- Inside a closed lifting column, this upright carries two limit sensors and keeps two sensor leads away from the moving carriage.
- Datum: mid-height of the column; x to the right, seen from the front.
- End plates: 20 mm thick, outer faces 352 mm apart. Each has a notch 42 mm wide and 8.5 mm deep, its inner corners rounded to 5.5 mm, with an M4 thread in its floor, 166 mm above or below the datum. A cover closes the notches behind.
- Sensors: on the front, beams 110 mm below and 136 mm above the datum. Bases 26 mm wide and 3.5 mm thick, two M3 clearance holes 19 mm apart. They trip 2 mm before the lift's stops.
- Leads: 3 mm thick, from the upper sensor and the carriage; both go down on the right. The second first hangs in a loop from the carriage, whose end of it travels from −100 to +110 mm; the loop's fixed end is on the left.
- Load: a few grams. 100 a year.

Almost nothing loads this part; depth is what limits it. Flat 6061 bar, 30 × 5 mm, is sawn to 346 mm, then drilled and tapped in a jig, which sets the sensors' 246 mm distance without measuring.

- **Thickness:** 5 mm of bar and a 2.2 mm button head fill 7.2 mm of the 8.5 mm notch. The bar also gives M3 ten turns of thread, so the sensors need no nuts behind.
- **Width:** 2 mm more than the sensor's base on each side. It enters the 42 mm notches with 6 mm to spare on either side, but their rounded corners leave only 31 mm of flat floor. There it has 0.5 mm a side, which still covers the 0.25 mm of play in the end holes.
- **End holes:** 4.5 mm for M4. Their 0.25 mm of play is small against the 2 mm between trip and stop.
- **Tie holes:** 4 mm, three down the right for the leads' way down and one on the left for the loop. The left one is 10 mm above the datum, close to mid-travel, so the loop has to follow only about half the stroke either way.

The model, in build123d:

```python
"""Switch rail, lying on its back: origin on the front face at the column's mid-height, x to the right, y up the column, z to the front."""

from build123d import *

CLEARANCE = {3: 3.4, 4: 4.5, 5: 5.5, 6: 6.6, 8: 9}
COLUMN_H = 352
END_PLATE_T = 20
END_SCREW_SPAN = COLUMN_H - END_PLATE_T
BUSH_L = 68
BUFFER_H = 12
YOKE = (104, 52, 10)
LIFT_TOP = (COLUMN_H - BUSH_L) / 2 - END_PLATE_T - BUFFER_H
LIFT_FOOT = YOKE[2] - LIFT_TOP  # the lift's lower stop: the gauge post that it carries outside the column stays 26 over the deck below; ISO 13854 asks 25 for fingers
RAIL_W = 30
RAIL_T = 5
RAIL_L = 346
LIFT_OFF_Z = 8
FLAG_H = 40
FLAG_Z = LIFT_OFF_Z - FLAG_H / 2
OVERTRAVEL = 2
SENSOR_HOLES = 19
RAIL_TIES, LOOP_TIE, TIE_HOLE_D = [(9, y) for y in (90, -5, -90)], (-9, 10), 4
LIMITS = {"foot limit": LIFT_FOOT + OVERTRAVEL + FLAG_Z, "top limit": LIFT_TOP - OVERTRAVEL + FLAG_Z + FLAG_H}
SENSOR_SCREWS = [(i * SENSOR_HOLES / 2, z) for i in (-1, 1) for z in LIMITS.values()]
UNDER = (Align.CENTER, Align.CENTER, Align.MAX)


def pair_of(x_span, y_span, centre=(0, 0)):
    return [(centre[0] + i * x_span / 2, centre[1] + i * y_span / 2) for i in (-1, 1)]


def drill(places, diameter, depth):
    with Locations(*places):
        Cylinder(diameter / 2, depth, align=UNDER, mode=Mode.SUBTRACT)


with BuildPart() as rail:
    Box(RAIL_W, RAIL_L, RAIL_T, align=UNDER)
    drill(pair_of(0, END_SCREW_SPAN), CLEARANCE[4], RAIL_T)
    drill(SENSOR_SCREWS, 3, RAIL_T)
    drill([*RAIL_TIES, LOOP_TIE], TIE_HOLE_D, RAIL_T)

result = rail.part
```
